Seal a flat glass pane to the front flange of a vacuum oven that runs at up to 200 °C overnight. The flange is 345 mm square with 27.5 mm corner radii round a 305 mm opening, and has a groove 6 wide and 5 deep that starts 3.5 in from its rim; with the door latched, the glass stands 7.3 mm in front of the flange and is pressed by springs with only 137 N in all, full vacuum then pushes it up to 2 mm closer with 11.5 kN, and forgotten nitrogen pushes it back 1.5 mm and must escape there. A sheet-metal trim lies 3.2 mm behind the flange's face and begins 3 mm outside its rim, and that gap to the insulation should be shut too; the gasket is wiped before each run and changed by hand without tools, and 600 are needed a year.

Two very different loads meet here, so the ring has two sealing parts. A thin lip, 8.9 mm high, makes first contact: the latched glass bends it by 1.6 mm, which 137 N round 1.3 m, about 0.1 N/mm, has to do. Inside it lies a solid land, 9.5 mm wide and 6.5 high. Vacuum brings the glass onto it, at roughly 11,500 / (1,253 × 9.5) = 1 MPa.

The lip leans outward by 35°. Outside air presses it onto the glass, while nitrogen from inside blows past it once the pane has backed off and only 0.1 mm of press is left.

Silicone stands the heat but grows a lot: free, the ring would widen by about 345 × 0.00025 × 180 = 16 mm. A foot 6.8 mm wide, pinched in the 6 mm groove, holds it to size.

A skirt reaches 8 mm past the rim, lies on the trim and shuts the gap. Fingers lift it to peel the ring out. No stock profile has this section, so the ring is moulded in one piece.

The part in build123d (millimetres):

```python
"""Door gasket. Drawn as moulded. Its foot is pressed into the flange's groove, which holds it to size when hot; its land takes the pane under vacuum.

The lip leans outward: the springs bend it easily, the atmosphere presses it onto the glass, and overpressure blows past it.
The skirt lies on the trim, clear of its cut edge, and shuts the gap to the insulation. Fingers lift it to peel the gasket out."""

from math import radians, tan
from build123d import *

FLANGE_X = 24
FLANGE = 345
FLANGE_R = 27.5
BORE = 305
GROOVE_INSET = 3.5
GROOVE_W = 6
GASKET_WALL, GASKET_LAND, GASKET_LAND_W, GASKET_FOOT, GASKET_PINCH = 2.5, 6.5, 9.5, 3.8, 0.8
SKIRT_W, SKIRT_TIP, SKIRT_PRESS = 8, 1.2, 0.5  # the gasket's skirt: past the flange's rim, thickness, and how far the trim bends it
GASKET_LIP, LIP_INSET, LIP_ROOT, LIP_TIP, LIP_LEAN = 8.9, 4, 3.6, 1.6, 35  # free height, root from the flange's rim, widths, angle
TRIM_T = 0.8
TRIM_DEPTH = 28
SKIRT_Z = FLANGE_X + TRIM_T - TRIM_DEPTH - SKIRT_PRESS


def at_y(y):
    """The plane across y; its sketch axes are x and z."""
    return Plane.XZ.offset(-y)


def outline(plane, corners):
    """A polygon; a corner with a third number is rounded to that radius."""
    with BuildSketch(plane) as sketch:
        Polygon(*[c[:2] for c in corners], align=None)
        for u, v, r in (c for c in corners if len(c) == 3):
            fillet(sketch.vertices().sort_by_distance((u, v, 0))[0], r)
    return sketch.sketch


rim, w, lead_in = FLANGE / 2, GASKET_WALL, GASKET_PINCH
inner, root = BORE / 2 + w, rim - LIP_INSET
land, tip = inner + GASKET_LAND_W, root + (GASKET_LIP - w) * tan(radians(LIP_LEAN))
heel, toe = rim - GROOVE_INSET - GROOVE_W - GASKET_PINCH / 2, rim - GROOVE_INSET + GASKET_PINCH / 2
foot = [(heel, 0), (heel, lead_in - GASKET_FOOT), (heel + lead_in, -GASKET_FOOT), (toe - lead_in, -GASKET_FOOT), (toe, lead_in - GASKET_FOOT), (toe, 0)]
skirt = [(rim + 0.5, 0), (rim + SKIRT_W, SKIRT_Z), (rim + SKIRT_W, SKIRT_Z + SKIRT_TIP), (rim, w, 1)]
lip = [(root + LIP_ROOT / 2, w, 0.5), (tip + LIP_TIP / 2, GASKET_LIP, 0.5), (tip - LIP_TIP / 2, GASKET_LIP, 0.5), (root - LIP_ROOT / 2, w)]
section = [(inner, 0), *foot, *skirt, *lip, (land + 0.5, w), (land, GASKET_LAND, 1), (inner, GASKET_LAND, 1)]
with BuildPart() as part:
    with BuildLine() as path:
        FilletPolyline((rim, 0), (rim, rim), (-rim, rim), (-rim, 0), radius=FLANGE_R)
    sweep(outline(at_y(0), section), path.line)
    mirror(about=at_y(0))

result = part.part
```
